- Single-start worm shaft of a hand-cranked dividing head. It must hold the spindle still by itself.
- Positions run from the wheel's axis, plus toward the drive gear.
- Wheel: bronze, 40 teeth, 54 mm from the worm's axis, lead 6.3 mm, throat radius 11.9 mm about the worm's axis.
- Carrier sleeve: 34 mm bearing bore from +78 to +121, 33.4 mm clear bore from -33 to +78, 15 mm bearing bore from -66 to -44.
- A 15 x 28 x 9 thrust bearing sits at each end of the 15 mm bore. An M12 x 1 lock nut, its face at -129, draws them together through a loose spacer.
- Drive gear: 20 mm bore, 6 mm key, from +124 to +140.
- Load: 60 Nm at the wheel, either way.
- Runs in oil, which must not escape under the spacer.
- The shop has no thread grinder.
- 400 a year.

The wheel's pitch radius is 40 x 6.3 / 2π = 40.1 mm, so the worm's pitch diameter is 27.8 mm and its lead angle 4.1 degrees. Friction at a coefficient of 0.1 holds up to 5.7 degrees, so the worm locks.

It is turned from 42CrMo4. With no thread grinder, the flanks are fine-turned, nitrided and polished. The 22 mm necks beside the worm lie below its 22.8 mm root, so the threading tool runs out freely. That root clears the wheel's throat by 0.5 mm.

From the 33.96 mm front journal the shaft steps down to the 31.8 mm worm and the 14.96 mm tail, so it enters the sleeve from the gear end.

End force is 60 / 0.0401 = 1.5 kN. One way, a shoulder at -35 mm passes it to a thrust bearing. The other way it pulls on the tail: 1,500 N / 85 mm² = 18 MPa at the 10.4 mm thread relief, before the nut's preload. A groove in the tail takes an O-ring under the spacer.

The shoulder at -35 mm is the face of a 23.5 mm collar that runs to -31 mm. The bearing needs at least 23 mm behind it. The 22 mm neck alone, with its 0.2 mm chamfer, would end in a flat face of 21.6 mm; the balls run on a 21.5 mm circle, so it would back only the inner half of their track. With the same chamfer the collar's flat face reaches 23.1 mm, and at 11.75 mm radius it clears the wheel's throat by 0.15 mm as the shaft goes in; a 24 mm collar would foul the throat by 0.1 mm. That still leaves the threading tool 16 mm of neck.

The part in CadQuery (millimetres):

```python
"""Worm shaft."""

from math import radians, tan
import cadquery as cq

RUN = 0.04  # running play, taken off the shaft
SLIP = 0.02  # play of a located fit


def steps(z, *lengths, edge=0.5):
    """A turned outline (diameter, z) from lengths (diameter, up to z, [chamfer]); free corners are chamfered."""
    points = []
    sizes = [None, *(length[0] for length in lengths), None]
    for before, (d, end, *own), after in zip(sizes, lengths, sizes[2:]):
        most = own[0] if own else edge
        a, b = (most if other is None else max(min(most, (d - other) / 2), 0) for other in (before, after))
        points += [(d - 2 * a, z), (d, z + a), (d, end - b), (d - 2 * b, end)]
        z = end
    return list(dict.fromkeys((round(d, 4), round(z, 4)) for d, z in points))


def grooved(outline, *grooves):
    """The outline with square grooves (root diameter, from z, width)."""
    for root, z, width in grooves:
        k = sum(point[1] < z for point in outline)
        d = outline[k][0]
        outline = [*outline[:k], (d, z), (root, z), (root, z + width), (d, z + width), *outline[k:]]
    return outline


WORM_LEAD = 6.3
WORM_HALF = 15
WORM_D, WORM_ROOT, WORM_GAP, WORM_FLANK = 31.8, 22.8, 1.4, tan(radians(20))  # the flanks are fine-turned, nitrided and polished in place of ground
SPUR_WIDTH = 16
SPUR_Z = 132
CRANK_ANGLE = 3
WORM_ANGLE = 180 - CRANK_ANGLE
BACK = -112
LEVER_T = 14
THRUST_WALL = (-66, -44)
THRUST_BORE = 15  # bore of the shaft washer
THRUST_H = 9  # height
WORM_TAIL = THRUST_BORE
WORM_RING = (12.5, -121, 2)
NUT_FACE = BACK - LEVER_T - 3
SPUR_BACK, SPUR_FRONT = SPUR_Z - SPUR_WIDTH / 2, SPUR_Z + SPUR_WIDTH / 2
WORM_CLIP = (19, SPUR_FRONT, 1.3)
WORM_SHAFT = grooved(
    steps(
        NUT_FACE - 10,
        (12, NUT_FACE + 1, 0.7),
        (10.4, NUT_FACE + 3),
        (WORM_TAIL - RUN, THRUST_WALL[1] + THRUST_H, 1),
        (23.5, -31, 0.2),  # collar that backs the thrust bearing, and still passes the wheel's throat
        (22, -WORM_HALF),
        (WORM_D, WORM_HALF, 0),
        (22, 28),
        (WORM_D, 80),
        (34 - RUN, SPUR_BACK),
        (20 - SLIP, SPUR_FRONT + 4),
    ),
    WORM_RING,
    WORM_CLIP,
)
KEY_SHAFT, KEY_WIDTH, KEY_LENGTH, KEY_DEPTH = 20, 6, 14, 3.5  # DIN 6885

# turned shaft
profile = [(0, WORM_SHAFT[0][1]), *((d / 2, z) for d, z in WORM_SHAFT), (0, WORM_SHAFT[-1][1])]
worm = cq.Workplane("XZ").polyline(profile).close().revolve(360, (0, 0, 0), (0, 1, 0))

# worm thread, one turn of the gap at a time
flank = 5 * WORM_FLANK
helix = cq.Wire.makeHelix(WORM_LEAD, WORM_LEAD, WORM_ROOT / 2)
one_turn = (
    cq.Workplane("XZ")
    .polyline([
        (WORM_ROOT / 2, -WORM_GAP / 2),
        (WORM_ROOT / 2 + 5, -WORM_GAP / 2 - flank),
        (WORM_ROOT / 2 + 5, WORM_GAP / 2 + flank),
        (WORM_ROOT / 2, WORM_GAP / 2),
    ])
    .close()
    .sweep(cq.Workplane(obj=helix), isFrenet=True)
    .rotate((0, 0, 0), (0, 0, 1), 90 - WORM_ANGLE)
)
for k in range(-3, 3):
    worm = worm.cut(one_turn.translate((0, 0, k * WORM_LEAD)))

# key seat of the spur gear, on the +x side
key_seat = (
    cq.Workplane("YZ", origin=(KEY_SHAFT / 2 - KEY_DEPTH, 0, SPUR_Z))
    .slot2D(KEY_LENGTH, KEY_WIDTH, 90)
    .extrude(KEY_WIDTH)
)

result = worm.cut(key_seat)
```
